This part centres the top of a film roll on a braked spindle and passes on the brake's torque. Heights are from the upper end of the roll's card core, which is 76 mm inside and 88 mm outside.

From above comes the spindle: a steel tube, 24.92 mm outside and 13 mm inside, ending at -20 mm. An M8 draw rod runs through it. Below your part the draw rod pulls up a disc, which squeezes a rubber ring of 60 x 75 mm, 30 mm high, by 3 mm and so swells it into the core. Your part must carry that ring and back it from above. The disc has a 19.7 mm spigot, 10 mm long, that needs guiding.

Loads: 800 N squeeze, 160 N sideways and 15 N m. It must drop into each new roll without force. We need 1,000 a year.

Apart from one cross hole, every surface here is round and shares one axis, so I turn the cap from C45 bar. From the top: a 92 mm flange, 26 mm high, rests on the core's end. A pilot of 75.7 mm, 8 mm long, centres the core with 0.3 mm of play, so it drops in. A 60 mm mandrel, 24 mm long, carries the rubber ring. The squeezed ring is 27 mm high, so the mandrel stays 3 mm clear of the disc, and the pilot's underside backs the ring.

Inside, a 25 mm bore takes the spindle for 40 mm and ends in a shoulder at -20 mm. The 800 N runs through that shoulder onto the tube's end, at about 6 MPa, and not through a screw. Below it a 20 mm bore guides the disc's spigot.

An M8 set screw through the flange holds the cap on the spindle. At the tube's surface 15 N m is 1.2 kN. The thread runs in solid steel all the way out. A shallow dish in the top takes out some weight.

The model, in CadQuery:

```python
"""Core cap. It drops into the core without force. The spindle tube's end stands on its shoulder, and its mandrel carries the rubber ring."""

import cadquery as cq

LEAD = 0.5  # lead-in chamfer
ROD_D = 25
ROD_Z = 552
CORE_Z = (56, 572)
CORE_FIT = 75.7
CAP_FLANGE, CAP_H, CAP_DISH, CAP_SCREW_Z = 92, 26, (80, 5), 10
CAP_PILOT = 8
CAP_MANDREL = 60
CAP_SPIGOT = 32
CAP_BORE = 20


def turned(profile):
    """Revolves a closed profile of (diameter, z) about the z axis."""
    points = [(d / 2, z) for d, z in profile]
    return cq.Workplane("XZ").polyline(points).close().revolve(360, (0, 0), (0, 1))


(dish, deep), seat = CAP_DISH, ROD_Z - CORE_Z[1]
cap = turned([
    (CAP_BORE, -CAP_SPIGOT),
    (CAP_MANDREL - 2, -CAP_SPIGOT),
    (CAP_MANDREL, 1 - CAP_SPIGOT),
    (CAP_MANDREL, -CAP_PILOT),
    (CORE_FIT - 1, -CAP_PILOT),
    (CORE_FIT, LEAD - CAP_PILOT),
    (CORE_FIT, 0),
    (CAP_FLANGE, 0),
    (CAP_FLANGE, CAP_H - 1),
    (CAP_FLANGE - 2, CAP_H),
    (dish, CAP_H),
    (dish - 2 * deep, CAP_H - deep),
    (ROD_D + 2, CAP_H - deep),
    (ROD_D, CAP_H - deep - 1),
    (ROD_D, seat),
    (CAP_BORE, seat),
])
cap = cap.cut(cq.Workplane("YZ", origin=(0, 0, CAP_SCREW_Z)).circle(8 / 2).extrude(CAP_FLANGE / 2))

result = cap
```
